Inside the aluminium block of a hand-pumped press, a separate cylinder contains the oil that lifts the ram, and it must not yield at 42 MPa. With its seat in the block as datum, the block's bore is 52 mm up to 21 mm, widens to 54 mm by 27 mm and has its oil port at 30 mm, and an M16 x 1.5 nut pulls the cylinder down through a 17 mm hole; inside, a ram with a 36 mm collar travels 30 mm, a spring rod screws into the floor at 8 mm by M8, and a cap with an M45 x 1.5 thread and a 42 mm nose seats at 86 mm and reaches 38 mm down. Seals must survive being pushed past the port. Yearly need: 300.

Under one seal the wall is only 5 mm thick, so the cylinder is turned from C45, for strength, and blackened.

The bore is 38 mm, which leaves 1 mm all round the ram's collar for oil to pass. The thinnest pressed wall round the ram lies under the lower O-ring, between that bore and a 48 mm groove. At 42 MPa its hoop stress is 42 x (24² + 19²) / (24² - 19²) = 183 MPa, well under the yield of C45.

The outside is stepped like the block: 51.96 mm at the foot and 53.96 mm above. The foot's O-ring therefore passes the port with room to spare and only then enters its seat. The gap left round the foot carries oil to a 4 mm hole in the wall, so the cylinder can be fitted at any angle.

The M8 hole for the rod runs on into the threaded spigot below and ends blind, so no oil escapes there. Oil can fill it, and at the 13.75 mm relief of the spigot's thread the wall is only 2.9 mm, but round so small a hole the hoop stress at 42 MPa is just 42 x (6.875² + 4²) / (6.875² - 4²) = 85 MPa.

CAD program (build123d, mm):

```python
"""Cylinder. The O-ring on its narrower foot goes past the block's port untouched, and the room round the foot leads the oil to its own port."""

import math
from build123d import *

RUN = 0.04  # running or locating clearance, taken off the shaft
LOOSE = 0.5  # between faces that must not touch
EDGE = 0.5
BEVEL = 1
DRILL_POINT = 118
FINE = 1.5
LEAD_IN = 30  # degrees, into a seal's bore or a locating one
STROKE = 30
OILWAY_D, GALLERY_Z = 4, 52
CYL_Z, CYL_D, CYL_H, CYL_FLOOR, CYL_BORE = 22, 54, 86, 8, 38
CYL_THREAD = 16
CYL_SPIGOT = 20
CYL_FOOT_D = 52
CYL_STEP_Z = GALLERY_Z + 4
CYL_RING, CYL_RING_Z, FOOT_RING, FOOT_RING_Z = (50, 2.5), GALLERY_Z + 10, (48, 2.5), GALLERY_Z - 12
CAP_THREAD = 45
CAP_THREAD_L = 17
CAP_NOSE_D = 42
CAP_ROOM = 1
CAP_SEAT_LEAD = 2
RAM_COLLAR_H = 7.5
SPRING_SEAT_T = 2.5
SPRING_ROD_THREAD = 8
SPRING_ROD_TAPPED = 12
FLOOR_Z, CAP_Z = CYL_Z + CYL_FLOOR, CYL_Z + CYL_H
RAM_Z = FLOOR_Z + SPRING_SEAT_T
CAP_L = CAP_Z - (RAM_Z + RAM_COLLAR_H + STROKE)  # the cap's nose stops the ram's collar
COARSE = {4: 0.7, 6: 1, 8: 1.25, 10: 1.5, 12: 1.75, 14: 2, 16: 2}
GROOVE_W = {1.5: 2, 1.8: 2.4, 2: 2.6, 2.5: 3.3}  # by the O-ring's cord
UP = (0, 0, 1)
DOWN = (0, 0, -1)
LEFT = (-1, 0, 0)


def outline(points, at=(0, 0, 0), way=UP):
    corners = [Vector(p[0] / 2, p[1]) for p in points]
    path = []
    for k, (point, corner) in enumerate(zip(points, corners)):
        beside = corners[k - 1], corners[(k + 1) % len(corners)]
        path += [corner + (other - corner).normalized() * point[2] for other in beside] if len(point) > 2 else [corner]
    frame = Plane(origin=at, z_dir=way)
    with BuildSketch(Plane(origin=at, x_dir=frame.x_dir, z_dir=-frame.y_dir)) as half:
        Polygon(*path, align=None)
    return half.sketch


def stud(d, pitch, shoulder, length):
    """A male thread from its relief at the shoulder to its chamfered tip; a negative length points down."""
    root, step = d - 1.5 * pitch, math.copysign(pitch, length)
    return [(root, shoulder), (root, shoulder + 2 * step), (d, shoulder + 2.75 * step), (d, shoulder + length - 0.75 * step), (root, shoulder + length)]


def thread_relief(d, end):
    """The groove under a fine inside thread that is cut from above."""
    return [(d, end), *step(d + LOOSE, end, end - 2 * FINE)]


def ring_groove(d, ring, middle, backup=0):
    """backup: the thickness of a backup ring above the O-ring."""
    low, high = middle - GROOVE_W[ring[1]] / 2, middle + GROOVE_W[ring[1]] / 2 + backup
    return [(d, low), (ring[0], low), (ring[0], high), (d, high)]


def step(d, start, end):
    return [(d, start), (d, end)]


def point(d, depth):
    """The cone that a drill leaves beyond its full diameter."""
    return [(0, depth + d / 2 / math.tan(math.radians(DRILL_POINT / 2)))]


def drilled(d, depth):
    """A blind coarse thread is drilled three pitches deeper."""
    return depth + round(3 * COARSE[d])


def tapped(d, depth, start=0):
    core = round(d - COARSE[d] + 0.001, 1)
    return step(d, start, depth) + step(core, depth, drilled(d, depth)) + point(core, drilled(d, depth))


def lead_in(mouth, d, start, angle=LEAD_IN):
    """The depth at which the cone from that mouth meets the bore."""
    return start + (mouth - d) / 2 / math.tan(math.radians(angle))


def bore(at, way, points):
    """Cuts a hole of that outline, (diameter, depth), into the part being built."""
    closed = [(0, points[0][1]), *points] + ([(0, points[-1][1])] if points[-1][0] else [])
    revolve(outline(closed, at, way), Axis(at, way), mode=Mode.SUBTRACT)


d, foot, shoulder = CYL_D - RUN, CYL_FOOT_D - RUN, CYL_STEP_Z - CYL_Z
threaded, seat = CYL_H - CAP_THREAD_L - CAP_ROOM, CYL_H - CAP_L - CAP_ROOM
run_out = threaded - 2 * FINE
with BuildPart() as cylinder:
    revolve(outline([(0, -CYL_SPIGOT), *stud(CYL_THREAD, FINE, 0, -CYL_SPIGOT)[::-1], (foot, 0, BEVEL), *ring_groove(foot, FOOT_RING, FOOT_RING_Z - CYL_Z),
                     (foot, shoulder), (d, lead_in(d, foot, shoulder)), *ring_groove(d, CYL_RING, CYL_RING_Z - CYL_Z), (d, CYL_H, EDGE),
                     (CAP_THREAD, CYL_H, EDGE), *thread_relief(CAP_THREAD, threaded), (CAP_THREAD - FINE, run_out),
                     *step(CAP_NOSE_D, run_out - CAP_SEAT_LEAD, seat), *step(CYL_BORE, seat, CYL_FLOOR), (0, CYL_FLOOR)]), Axis.Z)
    bore((0, 0, CYL_FLOOR), DOWN, tapped(SPRING_ROD_THREAD, SPRING_ROD_TAPPED))
    bore((foot / 2, 0, GALLERY_Z - CYL_Z), LEFT, step(OILWAY_D, 0, foot / 2))

result = cylinder.part
```
